A small air cylinder slams if it fills too fast. This piece limits the air that enters it.

Requirements, with the shoulder in the inlet bore as datum:
- Ahead of the shoulder the bore is 4.2 mm. An M5 fitting ends at least 4 mm short of the shoulder.
- Beyond the shoulder, a 3 mm H7 hole runs 3 mm and opens into the air chamber.
- The piece goes in through the M5 port and must stay put while air flows both ways, at up to 8 bar.
- The piston sweeps 3.5 cm³. At 6 bar the stroke should take between 0.02 and 0.1 s. About 2.5 bar absolute is needed behind the piston as it moves.
- The air is filtered. 2,000 pieces a year.

The hole size sets the speed. At 0.65 mm its area is 0.33 mm², which passes roughly 0.37 l/s of free air from 6 bar. The stroke takes 3.5 cm³ × 2.5 = 9 cm³ of free air, so it lasts about 0.024 s. That is an estimate near the fast limit, to be tested.

The body measures 3.03 mm for a press fit in the 3 mm hole, with a 0.3 mm lead at its front. It is 3 mm long and ends flush with the chamber. A 4 mm head, 1 mm thick, passes down the 4.2 mm bore and stops on the shoulder. Incoming air pushes it onto that shoulder; the press fit holds it when the air returns.

Free-cutting brass C360 suits a hole six diameters deep, and the piece is turned, drilled and parted off in one chucking.

The part in CadQuery (millimetres):

```python
"""Restrictor. The underside of its head is z = 0."""

import cadquery as cq

JET_SEAT_D = 3  # reamed H7
JET_D, JET_L = JET_SEAT_D + 0.03, 3  # press fit
JET_HEAD_D, JET_HEAD_L = 4, 1
JET_HOLE_D = 0.65  # limits the piston's speed
JET_LEAD = 0.3

outline = [(JET_HOLE_D / 2, -JET_HEAD_L), (JET_HEAD_D / 2, -JET_HEAD_L), (JET_HEAD_D / 2, 0), (JET_D / 2, 0),
           (JET_D / 2, JET_L - JET_LEAD), (JET_D / 2 - JET_LEAD, JET_L), (JET_HOLE_D / 2, JET_L)]
jet = cq.Workplane("XZ").polyline(outline).close().revolve(360, (0, 0, 0), (0, 1, 0))

result = jet
```
